- Twenty a year, ten for each pair of thigh cuffs: eight hold strap ends, two hold a raised pad on the cuff.
- It takes two M3 × 10 screws, 16 mm apart, that come from outside the cuff. The pieces clamped between their heads and this part add up to 7 mm.
- It lies on the inner face of the plastic cuff, with an 8 mm foam pad glued over it. Nobody can hold it with a tool once the pad is in.
- A strap must come off and go on again from outside, many times.
- No screw tip may stand out into the pad, since the wearer's thigh is behind it.
- The strap pulls sideways with about 250 N at worst, shared by both screws.

Both threads sit in one plate: each screw holds it while the other is turned, and for the last one the foam holds its long sides. So the pad can stay glued in place when a strap is changed.

The thickness follows from the screws. Ten millimetres less the 7 mm stack leaves 3 mm, so the tips end flush with the plate. Three millimetres also gives six turns of M3 thread, enough for 125 N a screw.

The outline is 10 × 26 mm. It leaves 3.5 mm of metal beside each hole and 5 mm from each hole's centre to the end. Corners of 4 mm radius keep it from cutting into the foam.

I take 6061-T6, which is light and holds a thread better than plastic. The laser cuts the outline, a jig places the two holes for drilling and tapping, and tumbling takes off the burrs.

CAD program (build123d, mm):

```python
"""Nut plate. Lies inside the shell, under the pad; a strap comes off with two screws from outside."""

from build123d import *

SIDES = (1, -1)  # the two ways along the plate's length, from its middle
ANCHOR_PITCH = 16
NUT_PLATE_SIZE = (10, 26)
NUT_PLATE_T = 3


def screw_pair(x=0, y=0):
    return [(x, y + way * ANCHOR_PITCH / 2) for way in SIDES]


def nut_plate_outline():
    with BuildSketch() as flat:
        RectangleRounded(*NUT_PLATE_SIZE, 4)
    return flat.sketch


with BuildPart() as plate:
    extrude(nut_plate_outline(), NUT_PLATE_T)
    with Locations(*screw_pair()):
        Hole(3 / 2)

result = plate.part
```
